The wrist of our sampling arm turns on a servo whose own bearing can't take bending. The cap holds two bearings over its horn. Ten a year.

Measure from the face of the plate that the cap stands on, and from the servo's axis. The servo's case, 40.4 x 20 and centred 10.1 behind the axis, stands 0.5 above the plate. Its nose reaches 2.1 and runs 13 mm back from the axis. The horn is 20 across, from 4 to 7. The two bearings, sealed and 20 x 27 x 4 each, lie from 7 to 15; epoxy bonds their outer rings into the cap. The tool's link turns just above, at 16, and the tool sweeps round outside a 49 mm radius.

M3 screws come up through the plate, 49.5 x 10 apart about the case's centre, and stand 4.5 above it.

Pressing into soil tilts the bearings with 0.75 N m. Soil and rain get everywhere.

Two bearings side by side are only 4 mm apart between centres, so 0.75 N m loads each with 750 / 4 = 188 N. Spread over 27 × 4 mm of seat, that is 1.7 MPa, which PETG stands.

A drum 33 across gives the seat 3 mm of wall and ends at 15, 1 mm under the link. Below the bearings the bore narrows to 24.6; the step carries their outer rings and still clears the horn.

The body is 58 x 26 with rounded corners and 10.5 high, inside the tool's sweep. Its underside is hollowed for the servo's case and nose. Four blind holes, 5.5 deep, take short inserts for the screws.

I print it with the seat upward and then bore the seat to 27.04 in one pass, because both bearings have to line up.

CAD program (CadQuery, mm):

```python
"""Wrist cap. z = 0 is the underside of the servo's ears, so the face of the plate that the cap stands on lies at z = 9.5."""

import cadquery as cq

BASE = (True, True, False)
SLIP = 0.04  # on the diameter of a machined bearing seat
EDGE = 0.5  # chamfer and lead-in
FIT = 0.3  # play a side round a part in a printed pocket
SERVO_L = 40.4
SERVO_W = 20
SERVO_MID = -10.1
SERVO_UP = 10
EAR_T = 2.5
EAR_PITCH = (49.5, 10)
COLLAR_H = 1.6
HORN_TOP = 16.5
PLATE_T = 7  # plates that carry a servo by its ears
COVER_SIZE = (58, 26)
CAP_D, CAP_BORE, CAP_SHOULDER = 33, 24.6, 20
BEARING_6704 = (20, 27, 4)
PAIR_L = 2 * BEARING_6704[2]  # each wrist axis runs in two bearings, which take its tilting moment
INSERT_HOLE = 4  # for M3 heat-set inserts

low = EAR_T + PLATE_T
top = HORN_TOP + PAIR_L

cap = (
    cq.Workplane("XY", origin=(SERVO_MID, 0, low))
    .box(*COVER_SIZE, CAP_SHOULDER - low, centered=BASE)
    .edges("|Z")
    .fillet(8)
)
cap = cap.union(cq.Workplane("XY", origin=(0, 0, low)).circle(CAP_D / 2).extrude(top - low))

servo_window = cq.Workplane("XY", origin=(SERVO_MID, 0, 0)).box(
    SERVO_L + 2 * FIT, SERVO_W + 2 * FIT, SERVO_UP + 0.5, centered=BASE
)
collar_pocket = cq.Workplane("XY", origin=(-7, 0, 0)).box(14, 12, SERVO_UP + COLLAR_H + 0.5, centered=BASE)
cap = cap.cut(servo_window).cut(collar_pocket)

bore = cq.Workplane("XY", origin=(0, 0, low)).circle(CAP_BORE / 2).extrude(top - low)
bearing_seat = cq.Workplane("XY", origin=(0, 0, HORN_TOP)).circle((BEARING_6704[1] + SLIP) / 2).extrude(PAIR_L)
cap = cap.cut(bore).cut(bearing_seat)
cap = cap.faces(">Z").edges(cq.selectors.RadiusNthSelector(0)).chamfer(EDGE)

insert_holes = (
    cq.Workplane("XY", origin=(SERVO_MID, 0, low))
    .rarray(*EAR_PITCH, 2, 2)
    .circle(INSERT_HOLE / 2)
    .extrude(min(7, HORN_TOP - low - 1.5))
)
cap = cap.cut(insert_holes)

result = cap
```
